Two of these hold the ends of a folding wire handle down on the flat aluminium top of a wafer cassette, 3,000 a year in all.

- The wire is 5 mm thick, lies on the plate and turns through 180 degrees by hand, without grease. Its straight end reaches 12.2 mm into the part.
- The plate is 4.76 mm thick, with two M3 holes tapped through it, 16 mm to each side of the wire's axis. The screws are 6 mm long, with heads 5.6 mm across, and should end flush with the plate's underside.
- Pull on the wire: 75 N away from the plate, without a permanent set.
- Height available above the plate: 8.3 mm, because another cassette is stacked there.
- It is washed in water and isopropanol, and gloved hands pass over it.

A saddle of sheet does this in one piece: a loop over the wire and a flat foot on each side. It is laser-cut from 304 stainless, formed over a mandrel, then tumbled and polished for the gloves.

The screws settle the thickness. A 6 mm screw through 1.2 mm of sheet leaves 4.8 mm for a 4.76 mm plate, so it ends flush.

Each foot takes 37.5 N. Even if one section had to carry all the bending from the wire's middle to the screw head's edge, the stress across the 16 mm width would average 37.5 × 13.2 / (16 × 1.2² / 6) = 129 MPa. The bending wire pulls hardest at one edge, where the stress is higher, so the proof load is to be tested.

The loop has an inside radius of 3 mm and is 6.1 mm high inside, so the wire turns freely, and its top is 7.3 mm above the plate. The 16 mm width covers the wire's end.

Three bends lie between the two holes and their errors add up, so the holes are 3.6 mm for M3 screws.

The part in FreeCAD (millimetres):

```python
"""Handle clip. A saddle: two feet, and a loop over the handle's end."""

import math

import FreeCAD as App
import Part
from FreeCAD import Vector

CLIP_L, CLIP_W, CLIP_T, CLIP_CORNER_R = 42, 16, 1.2, 1
LOOP_R, LOOP_H, LOOP_ANGLE, CLIP_BEND_R = 3, 6.1, math.radians(75), 2  # inside sizes
LOOP_LEG = (LOOP_H - (LOOP_R + CLIP_BEND_R + CLIP_T) * (1 - math.cos(LOOP_ANGLE))) / math.sin(LOOP_ANGLE)
CLIP_HOLE_X = 16
CLIP_HOLE_D = 3.6  # wide, as three bends lie between the holes

BEND_X = (LOOP_R + CLIP_BEND_R + CLIP_T) * math.sin(LOOP_ANGLE) + LOOP_LEG * math.cos(LOOP_ANGLE)


def clip_point(x, z):
    return Vector(x, -CLIP_W / 2, z)


def clip_line(t):
    """The edges of one side of the sheet, t above its underside, from -x to +x."""
    loop_r = LOOP_R + t
    bend_r = CLIP_BEND_R + CLIP_T - t

    def loop(angle):
        return loop_r * math.sin(angle), LOOP_H - LOOP_R + loop_r * math.cos(angle)

    def bend(angle):
        return BEND_X - bend_r * math.sin(angle), CLIP_BEND_R + CLIP_T - bend_r * math.cos(angle)

    def half(side):
        end, bend_0, bend_mid, bend_1, leg = [
            clip_point(side * x, z)
            for x, z in ((CLIP_L / 2, t), bend(0), bend(LOOP_ANGLE / 2), bend(LOOP_ANGLE), loop(LOOP_ANGLE))
        ]
        return [
            Part.LineSegment(end, bend_0).toShape(),
            Part.Arc(bend_0, bend_mid, bend_1).toShape(),
            Part.LineSegment(bend_1, leg).toShape(),
        ]

    x, z = loop(LOOP_ANGLE)
    top = Part.Arc(clip_point(-x, z), clip_point(0, LOOP_H + t), clip_point(x, z)).toShape()
    return half(-1) + [top] + half(1)[::-1]


left_end, right_end = [
    Part.LineSegment(clip_point(x, 0), clip_point(x, CLIP_T)).toShape()
    for x in (-CLIP_L / 2, CLIP_L / 2)
]
profile = Part.Wire(clip_line(0) + [right_end] + clip_line(CLIP_T)[::-1] + [left_end])
clip = Part.Face(profile).extrude(Vector(0, CLIP_W, 0))

corners = [
    e for e in clip.Edges
    if abs(e.CenterOfMass.x) > CLIP_L / 2 - 0.01 and abs(e.CenterOfMass.y) > CLIP_W / 2 - 0.01
]
clip = clip.makeFillet(CLIP_CORNER_R, corners)

for x in (-CLIP_HOLE_X, CLIP_HOLE_X):
    clip = clip.cut(Part.makeCylinder(CLIP_HOLE_D / 2, CLIP_T + 2, Vector(x, 0, -1)))

result = clip
Part.show(result)
```
